The moving table of a linear axis, 1,000 a year, carries 10 kg on its top face, the datum, through M4 holes on 78 x 68 mm and 22.5 x 57 mm (lengthwise first), and stops at 5 m/s². Six track rollers, 17 mm across with 8 mm wide inner rings, lie flat 17.5 mm below the top in two rows 57 mm apart at 28.5 mm pitch; two hang on M5 screws, while four, on 5 mm shanks with M4 flange nuts 10 mm across and 4.6 mm high, must shift 0.35 mm inward and, before their nuts go on, 1.25 mm outward to pass the 6 mm guide shafts, and be set without shims. A 40 mm wide rail passes 13 mm below the top, and at each end a belt clamp, 30 mm long and 37 mm wide with its top 7 mm down, pulls with up to 234 N and needs 3 mm of lengthwise adjustment on two M4 screws 28 mm apart. A steel tension plate, 19 mm wide, 6 mm high and 4 mm thick, with ears that make its lowest 2 mm 24.8 mm wide, holds each clamp against that pull, on an M3 screw 7.3 mm down. Each end also carries two wiper holders, on M2.5 screws 60 mm apart and 8.5 mm down, whose hooks reach 4.2 mm in under the lands and up to 13 mm below the top. At the ends of travel it meets two bumpers, 8.5 mm across, 30 mm apart and 6.5 mm down.

The section is the same from end to end: a table with thick lands over the rollers and thin skirts outside them. So it is extruded in 6063-T6, sawn, milled from both sides and anodised.

The 78 x 68 mm pattern plus 6 mm of edge gives 90 x 80 mm. The middle of the top is sunk 0.7 mm, so a tool plate rests on the two outer lands.

The lands are 13.5 mm thick down to milled pads on which the inner rings seat, which sets all six rollers to one height. The pads stop 5 mm short of both ends, where the lands are 12 mm thick and clear the wiper holders' hooks. That gives an M5 x 20 roller screw 12 mm of thread. The four adjustable shanks stand in 5.2 mm slots, each pushed by an M3 screw from the side, with its nut in an 11.5 mm recess that admits a socket.

Pockets leave a 6.3 mm web over the clamps, whose screws run in slots with 3 mm of travel. Notches in both ends take the tension plates.

CAD program (CadQuery, mm):

```python
"""Carriage."""

import math
import cadquery as cq

EDGE_R = 0.4
GUIDE_Y = 18
GUIDE_H = 35.5
FOOT_T = 7
CLEAR = {2.5: 2.9, 3: 3.4, 4: 4.5, 5: 5.5}
BREAK = 0.3
AXLE_H = 27
BELT_PITCH = 5
BELT_BACK = 1.5
CORD_OFFSET = 0.57
PULLEY_TEETH = 18
LEAD = PULLEY_TEETH * BELT_PITCH
PITCH_R = LEAD / (2 * math.pi)
PULLEY_R = PITCH_R - CORD_OFFSET
AXLE_Z = FOOT_T + AXLE_H
GUIDE_Z = FOOT_T + GUIDE_H
TABLE_Z = 60
CARRIAGE_L, CARRIAGE_W, CARRIAGE_H, CARRIAGE_R, SKIRT_T = 90, 80, 23, 2, 1.5
RECESS_W, RECESS_DEPTH = 40, 0.7
SKIRT_GROOVE_AT, SKIRT_GROOVE_DEPTH = 3.5, 1
TABLE_HOLES = [(78, 68), (22.5, 57)]  # M4
ROLLER_HUB_W = 8
ROLLER_REACH = 10.5
PAD_W, PAD_H, PAD_Y = 12, 1.5, GUIDE_Y + ROLLER_REACH  # milled strips under the lands, on which the rollers' inner rings seat
PAD_RELIEF, PAD_RELIEF_X = (8, 17, 2.5), 44  # room for the wiper holders' hooks
ROLLER_PRELOAD = 0.03  # in each row: an eighth of a turn of the pressure screws past touch
ROLLER_PITCH, ROLLER_Y = 28.5, GUIDE_Y + ROLLER_REACH - ROLLER_PRELOAD
FIXED_ROLLERS = [(-ROLLER_PITCH, ROLLER_Y), (ROLLER_PITCH, ROLLER_Y)]
SET_ROLLERS = [(-ROLLER_PITCH, -ROLLER_Y), (0, -ROLLER_Y), (ROLLER_PITCH, -ROLLER_Y), (0, ROLLER_Y)]
LAND_T = TABLE_Z - GUIDE_Z - ROLLER_HUB_W / 2
AXLE_SLOT_W, ROLLER_TRAVEL = 5.2, 1.6
BACK_OFF = 1.25  # so far out, a roller's rim passes the guide shaft
AXLE_SLOTS = [(x, math.copysign(ROLLER_Y + BACK_OFF - ROLLER_TRAVEL / 2, y)) for x, y in SET_ROLLERS]
NUT_RECESS_D, NUT_RECESS_DEPTH = 11.5, 6.2  # takes a 7 mm socket of ISO 2725, 11 across at most
ADJUSTER_AT = 9
TUNNEL_W, WEB_T, KEEL_W = 22, 7, 18
KEEL_T = TABLE_Z - AXLE_Z - PULLEY_R - BELT_BACK
CLAMP_SCREW_X, CLAMP_SCREW_Y, CLAMP_SLOT_X, TAKE_UP = 35, 14, 34.5, 3
CLAMP_BORE_W, CLAMP_BORE_DEPTH = 8, 2.4  # for M4 button heads, which clamp more than one diameter of the web
NOTCH_X, NOTCH_R = 36.5, 1.8
NOTCHES = [(25.4, 8), (20, 3.8)]  # width and roof, for the tension plate's ears and for its body
TENSION_AT = 7.3
TENSION_DEPTH = 10.5
CLAMP_TEETH, CLAMP_END = 6, 39.5
CLAMP_L = CLAMP_TEETH * BELT_PITCH
WING_POCKET = (CLAMP_L + TAKE_UP + 1, 11, 3.2)  # under the carriage; its ends keep the clamp's holes under their slots
WING_POCKET_X, WING_POCKET_Y = CLAMP_END - CLAMP_L / 2 + CLAMP_SLOT_X - CLAMP_SCREW_X, (KEEL_W + WING_POCKET[1]) / 2
HOLDER_Y = 30
HOLDER_SCREW_AT = 8.5
HOLDER_HOLE_DEPTH = 6
SIDES = (-1, 1)


def grid(a, b):
    """The corners of a centred rectangle."""
    return [(i * a / 2, j * b / 2) for i, j in ((-1, -1), (1, -1), (1, 1), (-1, 1))]


def mirrored(half):
    """A closed outline from its right half."""
    return half + [(-u, v) for u, v in reversed(half)]


def drilled(point, normal, diameter, depth):
    """The body of a hole in a face."""
    return cq.Workplane(cq.Plane(origin=point, normal=normal)).circle(diameter / 2).extrude(-depth)


def pockets(points, top, length, width, radius, depth):
    """The bodies of pockets with rounded corners, down from a height."""
    return (
        cq.Workplane("XY", origin=(0, 0, top))
        .pushPoints(points)
        .rect(length, width)
        .extrude(-depth)
        .edges("|Z")
        .fillet(radius)
    )


def carriage_section(stock=0):
    """The extrusion that the carriage is cut from, with stock on the two lands and the two pads."""
    side, skirt, groove, under = CARRIAGE_W / 2, CARRIAGE_W / 2 - SKIRT_T, SKIRT_GROOVE_DEPTH, PAD_H - LAND_T
    pad_in, pad_out = (PAD_Y + s * PAD_W / 2 for s in SIDES)
    half = [(TUNNEL_W / 2, -KEEL_T), (TUNNEL_W / 2, under),
            (pad_in - PAD_H, under), (pad_in + stock, -LAND_T - stock), (pad_out - stock, -LAND_T - stock), (pad_out + PAD_H, under), (skirt, under),
            (skirt, -CARRIAGE_H), (side, -CARRIAGE_H),
            (side, -SKIRT_GROOVE_AT - groove), (side - groove, -SKIRT_GROOVE_AT), (side, -SKIRT_GROOVE_AT + groove), (side, stock),
            (RECESS_W / 2 + RECESS_DEPTH + stock, stock), (RECESS_W / 2, -RECESS_DEPTH)]
    outline = mirrored(half)
    return (
        cq.Sketch()
        .polygon(outline + outline[:1])
        .vertices()
        .filter(lambda v: v.Center().y < -WEB_T + 0.1 and not pad_in - 1 < abs(v.Center().x) < pad_out + 1)
        .fillet(EDGE_R)
    )


section = carriage_section()
clamp_slots = grid(2 * CLAMP_SLOT_X, 2 * CLAMP_SCREW_Y)
carriage = (
    cq.Workplane("XY")
    .rect(CARRIAGE_L, CARRIAGE_W)
    .extrude(-CARRIAGE_H)
    .edges("|Z")
    .fillet(CARRIAGE_R)
    .intersect(cq.Workplane("YZ").placeSketch(section).extrude(CARRIAGE_L / 2, both=True))
    .pushPoints([p for pattern in TABLE_HOLES for p in grid(*pattern)])
    .hole(4)
)

# Roller axles: two tapped, four in slots with a sunk nut and a pressure screw
carriage = (
    carriage.pushPoints(FIXED_ROLLERS)
    .hole(5)
    .pushPoints(AXLE_SLOTS)
    .slot2D(ROLLER_TRAVEL + AXLE_SLOT_W, AXLE_SLOT_W, 90)
    .cutBlind(-LAND_T)
    .pushPoints(SET_ROLLERS)
    .cskHole(NUT_RECESS_D, NUT_RECESS_D + 2 * BREAK, 90, depth=NUT_RECESS_DEPTH)
)
for x, y in SET_ROLLERS:
    face_point = (x, math.copysign(CARRIAGE_W / 2, y), -ADJUSTER_AT)
    carriage = carriage.cut(drilled(face_point, (0, y, 0), 3, CARRIAGE_W / 2 - ROLLER_Y))

# Slots in which the belt clamps are drawn up and along
for width, depth in ((CLEAR[4], WEB_T), (CLAMP_BORE_W, CLAMP_BORE_DEPTH)):
    carriage = carriage.pushPoints(clamp_slots).slot2D(TAKE_UP + width, width).cutBlind(-depth)

# Pockets for the clamps' wings; the walls that close them meet the bumpers
carriage = carriage.cut(pockets(grid(2 * WING_POCKET_X, 2 * WING_POCKET_Y), -WEB_T, *WING_POCKET, LAND_T))
carriage = carriage.cut(pockets(grid(2 * PAD_RELIEF_X, 2 * PAD_Y), PAD_H - LAND_T, *PAD_RELIEF, PAD_H))

# Stepped notches for the tension plates
for width, roof in NOTCHES:
    ends = [(s * CARRIAGE_L / 2, 0) for s in SIDES]
    carriage = carriage.cut(pockets(ends, -roof, CARRIAGE_L - 2 * NOTCH_X, width, NOTCH_R, LAND_T))
for s in SIDES:
    carriage = carriage.cut(drilled((s * NOTCH_X, 0, -TENSION_AT), (s, 0, 0), 3, TENSION_DEPTH))
for x, y in grid(CARRIAGE_L, 2 * HOLDER_Y):
    carriage = carriage.cut(drilled((x, y, -HOLDER_SCREW_AT), (x, 0, 0), 2.5, HOLDER_HOLE_DEPTH))

result = carriage
```
